A closed chain is wanted for a hand-set desk arm. It couples two equal sprockets so that the forearm keeps its angle while the lower link swings.

Take the first sprocket's centre as datum, x toward the second, which is 165 mm away. Each has 14 teeth at 9.525 mm pitch, 2.4 mm thick, with seats for 5 mm rollers and a 24 mm hub. On the first, a seat lies 38° from x toward the slack side; the second can be turned to suit. The link's back is 6.1 mm from the chain's middle plane. Round the link's foot a lip stands 2 mm proud of that back; it lies 32 to 36 mm from the first sprocket's centre and ends 13 mm along x, at both edges of the link.

One run is always taut, with 7 N from the load and up to 171 N in a rough push. The other may hang slack, and there is no tensioner. The arm tips easily, so a steel chain is too heavy. Clubs should be able to make a spare on a plain printer. We need 5 a year.

A tight loop would need 2 × 165 / 9.525 + 14 = 48.6 pitches, so the chain has 49 links and the spare third of a pitch hangs as a bow on the slack side. An odd number rules out alternate inner and outer links; every link is cranked and alike.

It is filament printed in PLA as a finished loop, lying flat, so the pull runs along the layers. The upper cheeks start 3 mm above the lower ones, so they are printed on support between the rollers, which is picked out from the side before the first bend. Each 5 mm roller has two necks that lie in the next link's eyes. There is 0.6 mm of room round them and 0.3 mm between the plates. A neck pulls by an edge 1.4 mm wide, rounded to the eye that it touches, which keeps the pitch true under the 7 N load. The print tacks that edge, and the first bend frees it.

The necks are the weak point: 171 N over two sections of 5.5 mm² is about 15.5 MPa in shear, between the layers, to be tested. Blunt edges of 0.8 mm would fare worse: 171 N over two edges of 0.8 × 1.2 mm is 89 MPa, and PLA yields at about 60 MPa, so a rough push would dent them and lengthen the chain. At 1.4 mm, rounded to the eye, they bear 51 MPa. The tack is as wide as the edge, so the first bend takes about 1.8 times the force that 0.8 mm would, and twists the necks as much more; a few links are to be tested for the pull and for the first bend. The chain is 8.4 mm wide and clears the link's back by 1.9 mm, but the lip there is 2 mm proud, 0.1 mm too much. As drawn the chain passes 1.6 mm inside the lip; when the lower link stands steep, the bow slips down toward the first sprocket and can catch on it. The link's designer is asked to lower the lip to 1 mm proud before the chain is fitted, which leaves 0.9 mm. The model lacks the link and its lip.

CAD program (FreeCAD, mm):

```python
"""Chain."""

import FreeCAD as App
import Part
from FreeCAD import Vector
from math import atan2, cos, degrees, dist, pi, radians, sin, sqrt

LOWER_LENGTH, LOWER_ANGLE = 165, 58
KEY_ANGLE = 20  # of a seat on the first sprocket; like LOWER_ANGLE it rises from level
PITCH, LINKS, CHAIN_HEIGHT, PLATE = 9.525, 49, 7.8, 1.2  # 3/8 inch pitch
PLATE_CORNER = 1.5  # on the loop's outside, where the plates follow end to end; inside their ends are fully round, to bend round a sprocket
HORN = 3.4  # there each plate begins this far from the pin before it
ROLLER_D, INNER_WIDTH, EYE_D = 5, 3, 3.8
CHEEK, CHEEK_HEIGHT, CHEEK_LENGTH = 1.2, 6.4, 6.4
LINK_PLAY, SIDE_PLAY = 0.6, 0.3  # the links are printed in place, each roller's two necks in the next link's eyes
NECK_EDGE, TACK = 1.4, 0.05  # a neck pulls by an edge rounded to the eye, so the pitch stays true; the print tacks this to the eye, and it breaks free at the first bend
TEETH = 14
BASE_WRAP, ELBOW_WRAP = 7, 8  # rollers that lie on each sprocket
PITCH_RADIUS = PITCH / 2 / sin(pi / TEETH)
PLUMB = 90  # square to x, toward the slack side


def polar(radius, angle, about=(0, 0)):
    return about[0] + radius * cos(radians(angle)), about[1] + radius * sin(radians(angle))


def heading(start, end):
    return degrees(atan2(end[1] - start[1], end[0] - start[0]))


def solve(error, low, high):
    """Where a rising function passes zero."""
    for _ in range(50):
        middle = (low + high) / 2
        low, high = (middle, high) if error(middle) < 0 else (low, middle)
    return low


def chain_layout():
    """Pin centres along the lower link (x) and below it (y)."""
    step = 360 / TEETH
    phase = LOWER_ANGLE - KEY_ANGLE
    top = PLUMB + 180
    last = phase + step * round((top - phase) / step)
    base = [polar(PITCH_RADIUS, last - step * (BASE_WRAP - 1 - k)) for k in range(BASE_WRAP)]
    # The upper run is taut and straight
    straight = round(LOWER_LENGTH / PITCH)
    timing = solve(lambda angle: dist(base[-1], polar(PITCH_RADIUS, angle, (LOWER_LENGTH, 0))) - straight * PITCH, top - step, top + step)
    elbow = [polar(PITCH_RADIUS, timing + step * k, (LOWER_LENGTH, 0)) for k in range(ELBOW_WRAP)]
    upper = [polar(PITCH * k, heading(base[-1], elbow[0]), base[-1]) for k in range(1, straight)]
    # The lower run hangs slack, in a bow with the same kink at each pin
    slack, chord = LINKS - (BASE_WRAP - 1) - (ELBOW_WRAP - 1) - straight, heading(elbow[-1], base[0])
    kinks = [k - (slack - 1) / 2 for k in range(slack)]
    kink = solve(lambda angle: dist(elbow[-1], base[0]) - sum(PITCH * cos(radians(angle * k)) for k in kinks), 0, 10)
    lower = [elbow[-1]]
    for k in kinks[:-1]:
        lower.append(polar(PITCH, chord + kink * k, lower[-1]))
    return base + upper + elbow + lower[1:]


CHAIN_PINS = chain_layout()


def outline(z, *runs):
    """Face at height z, bounded by lines (two points) and arcs (three points)."""
    edges = []
    for run in runs:
        points = [Vector(x, y, z) for x, y in run]
        curve = Part.Arc(*points) if len(points) == 3 else Part.LineSegment(*points)
        edges.append(curve.toShape())
    return Part.Face(Part.Wire(edges))


def chain_link():
    """Cranked link: two cheeks with eyes at x = 0, and two straight plates that carry a roller one pitch on. The loop's inside lies toward +y."""
    inside, half, neck, edge = INNER_WIDTH / 2, CHAIN_HEIGHT / 2, EYE_D / 2 - LINK_PLAY, EYE_D / 2 + TACK
    outside = inside + CHEEK + SIDE_PLAY
    pin = (PITCH, 0)

    start, end = half + LINK_PLAY, PITCH + half
    horn_y = sqrt(start**2 - HORN**2)
    plate = outline(
        inside,
        ((start, -half), (end - PLATE_CORNER, -half)),
        ((end - PLATE_CORNER, -half), polar(PLATE_CORNER, -45, (end - PLATE_CORNER, PLATE_CORNER - half)), (end, PLATE_CORNER - half)),
        ((end, PLATE_CORNER - half), (end, 0)),
        ((end, 0), polar(half, 45, pin), (PITCH, half)),
        ((PITCH, half), (HORN, half)),
        ((HORN, half), (HORN, horn_y)),
        ((HORN, horn_y), polar(start, 20), (start, 0)),
        ((start, 0), (start, -half)),
    )

    side, hollow = CHEEK_HEIGHT / 2, CHEEK_HEIGHT / 2 + LINK_PLAY
    hollow_y = sqrt(hollow**2 - (PITCH - CHEEK_LENGTH) ** 2)
    cheek = outline(
        inside,
        ((0, -side), (CHEEK_LENGTH, -side)),
        ((CHEEK_LENGTH, -side), (CHEEK_LENGTH, -hollow_y)),
        ((CHEEK_LENGTH, -hollow_y), (PITCH - hollow, 0), (CHEEK_LENGTH, hollow_y)),
        ((CHEEK_LENGTH, hollow_y), (CHEEK_LENGTH, side)),
        ((CHEEK_LENGTH, side), (0, side)),
        ((0, side), (-side, 0), (0, -side)),
    )

    rise = Vector(0, 0, outside - inside)
    eye = Part.makeCylinder(EYE_D / 2, CHEEK, Vector(0, 0, inside))
    roller = Part.makeCylinder(ROLLER_D / 2, inside - SIDE_PLAY, Vector(PITCH, 0, 0))
    neck_edge = Part.makeCylinder(edge, outside, Vector(PITCH, 0, 0)).common(
        Part.makeBox(EYE_D, NECK_EDGE, outside, Vector(PITCH - EYE_D, -NECK_EDGE / 2, 0))
    )
    corners = [Vector(*polar(neck, angle, pin), 0) for angle in range(-90, 211, 60)]
    core = Part.Face(Part.makePolygon(corners + corners[:1])).extrude(Vector(0, 0, outside))

    link = cheek.extrude(Vector(0, 0, CHEEK)).cut(eye)
    link = link.multiFuse([
        cheek.extrude(rise).common(plate.extrude(rise)),
        plate.translated(rise).extrude(Vector(0, 0, PLATE)),
        roller,
        neck_edge,
        core,
    ]).removeSplitter()
    return link.fuse(link.mirror(Vector(0, 0, 0), Vector(0, 0, 1))).Solids[0]


pins, link = CHAIN_PINS, chain_link()
links = []
for pin, following in zip(pins, pins[1:] + pins[:1]):
    place = App.Placement(Vector(*pin, 0), App.Rotation(Vector(0, 0, 1), heading(pin, following)))
    links.append(link.transformed(place.toMatrix()))
chain = links[0].multiFuse(links[1:])

result = chain
Part.show(result)
```
